The rear cover of a driverless truck keeps a place on its roof where a hand-steered version could carry a tiller. On the driverless truck a round cap dresses that place. It carries no load beyond a hand that leans on it.

What it meets:
- A flat part of the cover's roof, in red ABS 4 mm thick, leaning 3°.
- Three 5.5 mm holes in that roof, evenly spaced on a circle of 120 mm. They can be reached only from inside the cover.
- Free room on the roof: 180 mm across and 60 mm high.

It should match the cover in colour, show no screws and have no sharp upper edge. The truck works indoors. 200 are needed a year.

Two hundred a year don't pay for a mould, and the shape is round, so the cap is turned from ABS rod. The same plastic in the same red matches the cover without paint.

It is 160 mm across and 42 high, with a 6 mm radius round the top for hands. A recess 96 mm wide and 34 deep takes out about 0.25 litre of plastic and leaves a top 8 mm thick. Round it stands a ring 32 mm wide, which rests flat on the roof and has ample material round the screws.

Three M5 holes, threaded 14 mm deep from below, meet the roof's holes on the 120 mm circle. The screws go in from inside the cover, so the outside stays plain.

CAD program (FreeCAD, mm):

```python
"""Tiller cap."""

import FreeCAD as App
import Part
from FreeCAD import Vector
from math import cos, radians, sin

PITCH = {3: 0.5, 4: 0.7, 5: 0.8, 6: 1, 8: 1.25, 10: 1.5, 12: 1.75, 16: 2}
TILLER_D = 160
TILLER_H = 42
TILLER_WALL = 8
TILLER_CIRCLE = 120


def circle(d, count, start=0):
    """Evenly spaced points on a bolt circle."""
    return [Vector(d / 2 * cos(radians(start + k * 360 / count)), d / 2 * sin(radians(start + k * 360 / count)), 0) for k in range(count)]


def tap(part, d, places, depth):
    """Blind tapped holes, drilled three pitches deeper."""
    pitch = PITCH[d]
    core, end = round(d - pitch + 0.01, 1), depth + 3 * pitch
    tool = Part.makeCylinder(d / 2, depth).multiFuse([
        Part.makeCylinder(core / 2, end - depth, Vector(0, 0, depth)),
        Part.makeCone(core / 2, 0, 0.3 * core, Vector(0, 0, end)),
    ]).removeSplitter()
    return part.cut([tool.translated(p) for p in places])


def make_tiller_cap():
    part = Part.makeCylinder(TILLER_D / 2, TILLER_H)
    rim = [e for e in part.Edges if abs(e.CenterOfMass.z - TILLER_H) < 1e-6]
    part = part.makeFillet(6, rim)
    part = part.cut(Part.makeCylinder((TILLER_CIRCLE - 24) / 2, TILLER_H - TILLER_WALL))
    return tap(part, 5, circle(TILLER_CIRCLE, 3), 14)


result = make_tiller_cap()
Part.show(result)
```
